- This part holds the guide bush that steadies the lower end of a coolant pump's long shaft. 8,000 a year, one per pump.
- It stands on a 1 mm plate of 304 stainless with a 17.5 mm central hole. The plate's top is z = 0.
- The bush is bronze, 20.07 mm over its knurl and 8 mm long. Its 16.3 mm bore runs on a 16 mm journal, so it must sit true to the shaft axis.
- Six vanes stand on the same plate, with inner ends at radius 21.9 mm.
- Above, a rotating impeller eye, 37.4 mm inside, begins at z = 7. A flow of 100 L/min must pass between the hub and this eye.
- Load: side load from the shaft, no thrust.
- Submerged in emulsion or light oil, up to 60 °C.

The bush has only 0.15 mm of play all round, so its seat must be true after the hub is fixed to a thin plate. I turn the hub from 304, spot weld it to the plate and only then bore the seat to 20 mm. Welding distortion is cut away by that last step.

The bore runs right through and is 8 mm deep, so it backs the bush over almost its whole length. The plate's smaller hole leaves a ledge that stops the bush as it is pressed in. A 0.5 mm lead-in starts it straight.

The body is 24 mm outside, a 2 mm wall. It reaches 1 mm into the impeller eye and leaves π x (18.7² − 12²) = 646 mm² for the flow, which passes at about 2.6 m/s.

At the foot is a 38 mm flange, 1.2 mm thick. It gives a 7 mm wide ring for the spot welds and stays 2.9 mm clear of the vanes.

CAD program (build123d, mm):

```python
"""Bearing hub."""

from math import copysign
from build123d import *

FIT_LEAD = (0.5, 0.5)
BUSH_D, BUSH_H, HUB_D, HUB_FLANGE, HUB_FLANGE_T = 20, 8, 24, 38, 1.2
UP = (Align.CENTER, Align.CENTER, Align.MIN)
CUT = Mode.SUBTRACT


def section(*corners):
    """Half section of a round piece; a corner is (r, z) or (r, z, fillet)."""
    with BuildSketch(Plane.XZ) as s:
        Polygon(*[c[:2] for c in corners], align=None)
        for r, z, radius in [c for c in corners if len(c) == 3]:
            fillet(s.vertices().sort_by_distance((r, z))[0], radius)
    return s.sketch


def round_body(d, z0, z1, mode=Mode.ADD):
    with Locations((0, 0, z0)):
        Cylinder(d / 2, z1 - z0, align=UP, mode=mode)


def bored(d, mouth, floor, lead=FIT_LEAD):
    """Bore about z, with a lead-in at its mouth."""
    throat = mouth + copysign(lead[1], floor - mouth)
    revolve(section((0, mouth), (d / 2 + lead[0], mouth), (d / 2, throat), (d / 2, floor), (0, floor)), Axis.Z, mode=CUT)


with BuildPart() as p:
    round_body(HUB_FLANGE, 0, HUB_FLANGE_T)
    round_body(HUB_D, 0, BUSH_H)
    bored(BUSH_D, BUSH_H, 0)

result = p.part
```
